The rear body of a 32 A plug encloses the live terminals (V-0), takes a hand's 150 N pull and keeps water out; 100,000 a year. Its front face also keeps on the plug's bayonet ring, whose lip has a 71 mm bore. From that face, the body receives a 66.6 mm spigot with three lugs to 35.2 mm radius, 3.7 to 6 mm deep, that lock by an 18° twist, a latch catch to 35.8 mm radius, and a 2.5 mm O-ring on a 59 mm step at 9.3 mm; terminals fill 28 mm radius up to 25 mm, and 26.6 mm radius up to 27 mm. At the rear, 22 mm cable passes a rubber skirt, 27.8 to 33.8 mm in diameter and lying from 65 to 68 mm, and a collet of 35.6 mm with four 3 mm keys to 38 mm diameter, seated at 70 mm, both under an M44 × 2 nut that takes 5 N·m.

Flame-retardant PA6 is moulded in two halves, split through a fin on top, with two cores that meet at the seat of the cable seal. The walls are mostly 2.5 mm.

At the front, entry grooves lead the lugs to windows. A hoop 78 mm across in front of the windows takes the pull, and the windows' ends stop the twist. The O-ring's bore is 63.1 mm, which squeezes the cord 18%, with a long lead-in ahead of it. It lies behind all the windows, so they do not open the wiring space to water.

At the rear, a groove 2.5 mm wide squeezes the 3 mm skirt by about 17%. The collet stands on a hard shoulder, with four grooves for its keys.

A guard 51 mm across stands round the neck for the fingers to pull on. It rises into the fin, whose web is only 2.3 mm thick to save mass.

CAD program (CadQuery, mm):

```python
"""Grip body. Z counts rearward from the mouth of the plug, so the body's front face is at z = 52; y is up."""

import cadquery as cq
from math import cos, hypot, radians, sin, tan

DRAFT, PLAY, WALL = 0.6, 0.2, 2.5
FAR = 40  # outside the collar
FLOOR_Z = 45
GASKET_T = 2.5
GASKET_SQUEEZE = 0.2
GASKET_Z = FLOOR_Z - GASKET_T * GASKET_SQUEEZE
WAIST_R = 30.8
FLANGE_T = 2.5
FLANGE_Z = GASKET_Z + GASKET_T
SPIGOT_R = 33.3
SPIGOT_Z = 58.1
SPIGOT_END_Z = 63.7
END_PLAY = 0.3
ORING_CORD = 2.5
ORING_SQUEEZE = 0.18
STEP_R = 29.5
ORING_Z = 61.3
LUG_R = 35.2
LUG_Z = 55.7
LUG_T = 2.3
HOOP_R = 39
TWIST = 18
LUG_SPANS = [(0, FAR, -8.6, 0.6), (-9, 0, 0, FAR), (-FAR, 0, -24.5, -17.3)]  # x and y ranges; uneven, so the spigot fits one way only
ORING_SEAT_R = STEP_R + ORING_CORD * (1 - ORING_SQUEEZE)
CATCH_R, CATCH_Y, CATCH_L, CATCH_Z, CATCH_PLAY = 35.8, 13, 6, 53.8, 0.4
LIP_T = 2.2
LIP_Z = FLANGE_Z + FLANGE_T + 0.1
COLLAR_Z, SHOULDER_Z = LIP_Z + LIP_T + PLAY, SPIGOT_END_Z + END_PLAY
COLLAR_R, BEAD_R, BEAD_Z, BEAD_W = 36.2, 37.3, 61, 1.8
BODY_R, BODY_Z, CONE_Z, CONE_ANGLE, NECK_R = 31, 68.5, 78.5, 40, 20.3
RIDGE_W, RIDGE_BLEND, CREASE, ROOT = 17, 19, 3, 2
GUARD_R, GUARD_Z, GUARD_T, GUARD_SLOPE = 25.5, 100.7, 2.5, 38
FIN_R, FIN_BOW, FIN_TIP_W, FIN_FOOT_W, FIN_T, FIN_ROOT = 43.3, 25, 6.5, 11, 2.3, 0.5
TOP_WINDOW_Y, SIDE_WINDOW_Y = 31.5, -20
FAR_WINDOW_Y = -6
THREAD_D = 44
THREAD_Z = 119.5
NECK_END_Z = 138.5
ENTRY_R = 11.5
WEB_Z, SEAT_Z, COLLET_Z, NECK_BORE_R = 114, 120, 122, 18
SKIRT_R = 13.9
SKIRT_T = 3
SKIRT_SQUEEZE = 0.5
COLLET_KEY_W = 3
COLLET_KEY_H = 1


def lean(length):
    """What a drafted wall gives over its length."""
    return length * tan(radians(DRAFT))


def polar(r, angle):
    return r * cos(radians(angle)), r * sin(radians(angle))


def outline(points):
    """A closed outline; a third number rounds its corner."""
    sketch = cq.Sketch().polygon([p[:2] for p in points + points[:1]])
    for u, v, radius in (p for p in points if len(p) == 3):
        sketch = sketch.reset().vertices(cq.selectors.NearestToPointSelector((u, v, 0))).fillet(radius)
    return sketch.reset()


def turned(points):
    """An outline in r and z, revolved about the Z axis."""
    return cq.Workplane("XZ").placeSketch(outline(points)).revolve(360, (0, 0), (0, 1))


def band(inner, outer, spans):
    """The parts of a ring that lie within ranges of x and y."""
    sketch = cq.Sketch()
    for x0, x1, y0, y1 in spans:
        sketch = sketch.push([((x0 + x1) / 2, (y0 + y1) / 2)]).rect(x1 - x0, y1 - y0).reset()
    return sketch.circle(outer, mode="i").circle(inner, mode="s")


def grip_form(inset, start, end):
    """Barrel, cone and neck, with a ridge on top that blends into the cone; inset gives the room inside."""
    slope, taper = tan(radians(CONE_ANGLE)), lean(end - start) if inset else 0
    apex = CONE_Z + BODY_R / slope - inset / sin(radians(CONE_ANGLE))
    half = RIDGE_W / 2 - inset
    ridge = (
        cq.Workplane("XZ", origin=(0, 6, 0))
        .polyline([(-half - lean(80), 20), (half + lean(80), 20), (half - lean(40), 140), (lean(40) - half, 140)])
        .close()
        .extrude(-100)
    )
    part = turned([(0, 20), ((apex - 20) * slope, 20), (0, apex)]).union(ridge)
    seams = part.edges().filter(lambda e: e.geomType() == "HYPERBOLA").vals()
    part = part.newObject(sorted(seams, key=lambda e: e.Length())[-2:]).fillet(RIDGE_BLEND + inset)
    part = part.union(turned([(0, start), (NECK_R - inset + taper, start), (NECK_R - inset, end), (0, end)]))
    part = part.intersect(turned([(0, start), (BODY_R - inset, start), (BODY_R - inset - taper, end), (0, end)]))
    for r, blend in [] if inset else [(BODY_R, CREASE), (NECK_R, ROOT)]:
        part = (
            part.edges()
            .filter(lambda e: e.geomType() != "LINE" and start + 1 < e.positionAt(0.5).z < end - 1)
            .filter(lambda e: all(abs(hypot(*e.positionAt(t).toTuple()[:2]) - r) < 0.01 for t in (0.2, 0.8)))
            .fillet(blend)
        )
    return part


def guard():
    """One side of the finger guard round the neck, drawn up into the fin."""
    back, tip, edge = GUARD_Z + GUARD_T, FIN_TIP_W / 2, GUARD_R + 1
    side = polar(GUARD_R, GUARD_SLOPE)
    knee = side[1] + (side[0] - tip - 0.5) / tan(radians(GUARD_SLOPE))
    plan = outline([(0, 0), side, (tip + 0.5, knee, 10), (tip - 0.8, FIN_R - 1), (0, FIN_R - 1)]).circle(GUARD_R).clean()
    plate = (
        cq.Workplane("XZ")
        .polyline([(0, GUARD_Z), (edge, GUARD_Z + lean(edge)), (edge, back - lean(edge)), (0, back)])
        .close()
        .extrude(FIN_R, both=True)
    )
    return (
        cq.Workplane("XY")
        .placeSketch(plan)
        .extrude(back + 1)
        .intersect(plate)
        .edges()
        .filter(lambda e: abs(e.tangentAt(0.5).z) < 0.1 and e.positionAt(0.5).x > tip - 0.8)
        .fillet(0.6)
    )


def fin():
    """One side of the fin: a bowed rim that narrows to its tip, on a thin web."""
    back, tip = GUARD_Z + GUARD_T, FIN_TIP_W / 2
    y, z = FIN_R - FIN_BOW, back - 1
    give = FIN_FOOT_W * tan(radians(2))
    disc = cq.Solid.makeCone(FIN_BOW, FIN_BOW - give, FIN_FOOT_W, cq.Vector(0, y, z), cq.Vector(1, 0, 0))
    plan = (
        cq.Workplane("XZ", origin=(0, BODY_R - 2, 0))
        .polyline([(0, back - FIN_BOW), (FIN_FOOT_W / 2, back - FIN_BOW), (tip, back - lean(tip)), (0, back)])
        .close()
        .extrude(-FIN_R)
    )
    rim = (
        cq.Workplane(obj=disc)
        .intersect(plan)
        .edges()
        .filter(lambda e: e.positionAt(0.5).x > tip - 0.1 and e.positionAt(0.5).y > BODY_R)
        .fillet(0.7)
    )
    # The hollow beside the web, up to the guard
    web, r = FIN_T / 2, FIN_BOW - FIN_T
    hollow = cq.Solid.makeCone(r, r + give, FIN_FOOT_W, cq.Vector(web, y, z), cq.Vector(1, 0, 0))
    below_guard = (
        cq.Workplane("XZ")
        .polyline([
            (web, GUARD_Z - 2 * FIN_BOW), (web + FIN_FOOT_W, GUARD_Z - 2 * FIN_BOW),
            (web + FIN_FOOT_W, GUARD_Z - 0.1 + give), (web, GUARD_Z - 0.1),
        ])
        .close()
        .extrude(FIN_R, both=True)
    )
    return rim.cut(cq.Workplane(obj=hollow).intersect(below_guard))


def new_edges(combined, *parts):
    """The edges along which the parts of a union meet."""
    old = cq.Compound.makeCompound([e for part in parts for e in part.edges().vals()])

    def gap(edge, t):
        return old.distance(cq.Vertex.makeVertex(*edge.positionAt(t).toTuple()))

    return combined.edges().filter(lambda e: max(gap(e, 0.3), gap(e, 0.6)) > 0.001)


def collet_keyways():
    # Keep the collet from turning with the nut
    width, r = COLLET_KEY_W + 2 * PLAY, NECK_BORE_R + COLLET_KEY_H + PLAY
    length = NECK_END_Z - COLLET_Z + 1
    bar = (
        cq.Workplane("XY", origin=(0, 0, COLLET_Z))
        .rect(2 * FAR, width)
        .workplane(offset=length)
        .rect(2 * FAR, width + 2 * lean(length))
        .loft(ruled=True)
    )
    reach = turned([(0, COLLET_Z), (r, COLLET_Z), (r + lean(length), COLLET_Z + length), (0, COLLET_Z + length)])
    return bar.union(bar.rotate((0, 0, 0), (0, 0, 1), 90)).intersect(reach)


def collar_bore():
    # Takes the spigot: a bore with entry grooves for lugs and catch, and the O-ring's seat with a long lead-in
    bore, seat = SPIGOT_R + PLAY, ORING_SEAT_R
    part = turned([
        (0, COLLAR_Z), (bore + 0.5, COLLAR_Z), (bore + lean(SPIGOT_Z - COLLAR_Z), COLLAR_Z + 0.5), (bore, SPIGOT_Z + 0.4), (seat + 0.7, SPIGOT_Z + 0.6, 0.5),
        (seat, ORING_Z - 0.5), (seat, SHOULDER_Z - 1), (seat - 1, SHOULDER_Z), (0, SHOULDER_Z),
    ])
    catch = [(-FAR, 0, CATCH_Y - CATCH_L - 1, CATCH_Y + 1.5)]
    for r, spans, end, taper in [(LUG_R, LUG_SPANS, LUG_Z + 0.1, DRAFT), (CATCH_R, catch, SPIGOT_Z - PLAY, 12)]:
        entry = band(WAIST_R, r + 0.3, [(x0 - 0.3, x1 + 0.3, y0 - 0.3, y1 + 0.3) for x0, x1, y0, y1 in spans])
        grooves = cq.Workplane("XY", origin=(0, 0, COLLAR_Z)).placeSketch(entry).extrude(end - COLLAR_Z, taper=taper)
        part = part.union(grooves.rotate((0, 0, 0), (0, 0, 1), -TWIST))
    return part


def window(start, way, low, high, front=LUG_Z):
    """A drafted opening through the collar from x = start outward, between two heights."""
    back = LUG_Z + LUG_T + END_PLAY
    length = way * FAR - start
    give = 2 * lean(abs(length))
    return (
        cq.Workplane("YZ", origin=(start, 0, 0))
        .center((low + high) / 2, (front + back) / 2)
        .rect(high - low, back - front)
        .workplane(offset=length)
        .rect(high - low + give, back - front + give)
        .loft(ruled=True)
    )


def top_window():
    return window(LUG_SPANS[1][0], 1, TOP_WINDOW_Y, FAR)


def make_grip_body():
    thread, neck_bore, groove, floor = THREAD_D / 2, NECK_R - WALL, SKIRT_R + SKIRT_T - SKIRT_SQUEEZE, WEB_Z + WALL
    bare = grip_form(0, BODY_Z, GUARD_Z + 1)
    # Collar; the hoop at its rim takes the pull of the lugs and traps the ring
    bare = bare.union(turned([
        (0, COLLAR_Z), (HOOP_R, COLLAR_Z), (HOOP_R, LUG_Z - 0.4, 0.4), (COLLAR_R, LUG_Z + 0.3), (COLLAR_R, BEAD_Z - 0.3), (BEAD_R, BEAD_Z, 0.5), (BEAD_R, BEAD_Z + BEAD_W - 0.3, 0.6),
        (BODY_R, BEAD_Z + BEAD_W + 2.7, 4), (BODY_R, BODY_Z), (0, BODY_Z),
    ]))
    bare = bare.union(turned([
        (0, GUARD_Z + 1), (NECK_R, GUARD_Z + 1), (NECK_R, THREAD_Z - 1), (thread, THREAD_Z), (thread, NECK_END_Z - 1), (thread - 1, NECK_END_Z), (0, NECK_END_Z),
    ]))
    half = guard().union(fin())
    crest = half.union(half.mirror("YZ"))
    part = new_edges(bare.union(crest), bare, crest).fillet(FIN_ROOT)
    # Wiring space, the groove that squeezes the skirt of the cable seal, and the shoulder for the collet
    part = part.cut(collar_bore()).cut(grip_form(WALL, SHOULDER_Z, GUARD_Z))
    part = part.cut(turned([
        (0, GUARD_Z), (neck_bore, GUARD_Z), (neck_bore - 0.3, WEB_Z, 1), (ENTRY_R + lean(SEAT_Z - WEB_Z), WEB_Z, 0.6), (ENTRY_R, SEAT_Z),
        (SKIRT_R, SEAT_Z, 0.4), (SKIRT_R + lean(SEAT_Z - floor), floor), (groove - lean(SEAT_Z - floor), floor), (groove, SEAT_Z), (SKIRT_R + SKIRT_T + 0.1, COLLET_Z),
        (NECK_BORE_R, COLLET_Z), (NECK_BORE_R + lean(NECK_END_Z - COLLET_Z), NECK_END_Z), (0, NECK_END_Z),
    ]))
    part = part.cut(collet_keyways())
    # Windows for the lugs, each of which stops at its window's end
    near, _, far = LUG_SPANS
    part = part.cut(top_window()).cut(window(WAIST_R - 5, 1, SIDE_WINDOW_Y, near[3]))
    # Windows for the third lug and the latch
    part = part.cut(window(10 - WAIST_R, -1, far[2], FAR_WINDOW_Y))
    return part.cut(window(-WAIST_R, -1, CATCH_Y - CATCH_L - CATCH_PLAY, CATCH_Y + CATCH_PLAY, CATCH_Z - PLAY))


result = make_grip_body()
```
